A shaver's switch must not slide on in a bag, so this button rides in the slider and blocks it until pressed. Heights are from the underside of the deck that the slider runs on: the deck is 1.2 mm thick with a 7.4 mm wide slot, a rib 0.7 mm deep hangs under it on both sides of the slot from 1.3 mm in front of the button's centre, and a carrier floor at -2.1 mm holds a 2.6 mm coil spring, 3.5 mm long when fitted, that needs 3.4 N at full press. The slider has an oval hole of 7.2 x 2.6 mm, a 4.8 mm round recess below it with its roof at 2.4 mm, and finger ridges up to 4.4 mm; a locked push of 30 N lands on the button, and 300,000 are made a year.

Two lugs under the deck do the locking. They span 9.6 mm, so each reaches 1.1 mm past the slot's edge, and they stand 0.4 mm behind the rib, which lets them spring up whatever the mouldings scatter.

At 30 N each lug takes 15 N about 1.15 mm from its root. The section is 1.8 x 1 mm, so the stress is 15 x 1.15 / 0.54 = 32 MPa, which ABS bears. The lugs are 1 mm high, so they can sink 1.1 mm before they meet the carrier, 0.4 mm more than the rib needs.

The 7 x 2.4 mm oval stem stops 1 mm above the ridges, and 0.1 mm below them when pressed. A 4.6 mm round root houses the spring in a 2.8 mm bore and is guided by the slider's recess. The button is moulded in red, gated from behind.

The model, in OpenSCAD:

```openscad
// Lock button.

$fn = 96;

DRAFT = 0.6;
PLAY = 0.1;
GAP = 0.2;
RIB = 1.2;
THICK = 24;
TOP = THICK / 2;
DECK_TOP = TOP - 2;
DECK = TOP - 2 - RIB;
LOCK_D = 2.6;
LOCK_L = 3.5;
BUTTON_W = 7;
BUTTON_T = 2.4;
BUTTON_H = 5.4;
BUTTON_R = 0.7;
LOCK = 1.1;
LUG_X = 4.8;
LUG_T = 1.8;
LUG_H = 1;
CUP_D = 4.6;

eps = 0.01;

// Drafted round post with a filleted top edge
module post(r, h, fillet) {
    z = h - fillet;
    x = r - z * tan(DRAFT) - fillet / cos(DRAFT);
    steps = $fn / 4;
    rotate_extrude()
        polygon(concat(
            [[0, 0], [r, 0]],
            [for (i = [0 : steps])
                let (a = DRAFT + (90 - DRAFT) * i / steps)
                [x + fillet * cos(a), z + fillet * sin(a)]],
            [[0, h]]
        ));
}

module button() {
    hull()
        for (side = [-1, 1])
            translate([side * (BUTTON_W - BUTTON_T) / 2, 0, 0])
                post(BUTTON_T / 2, BUTTON_H + LUG_H, BUTTON_R);
}

module lugs() {
    translate([-LUG_X, -LUG_T / 2, 0])
        cube([2 * LUG_X, LUG_T, LUG_H]);
}

module cup() {
    h = DECK_TOP - DECK + RIB - PLAY + LUG_H;
    cylinder(h = h, r1 = CUP_D / 2, r2 = CUP_D / 2 - h * tan(DRAFT));
}

module bore() {
    translate([0, 0, -eps])
        cylinder(h = LOCK_L - LOCK + eps, d = LOCK_D + GAP);
}

translate([0, 0, -LUG_H])
    difference() {
        union() {
            button();
            lugs();
            cup();
        }
        bore();
    }
```
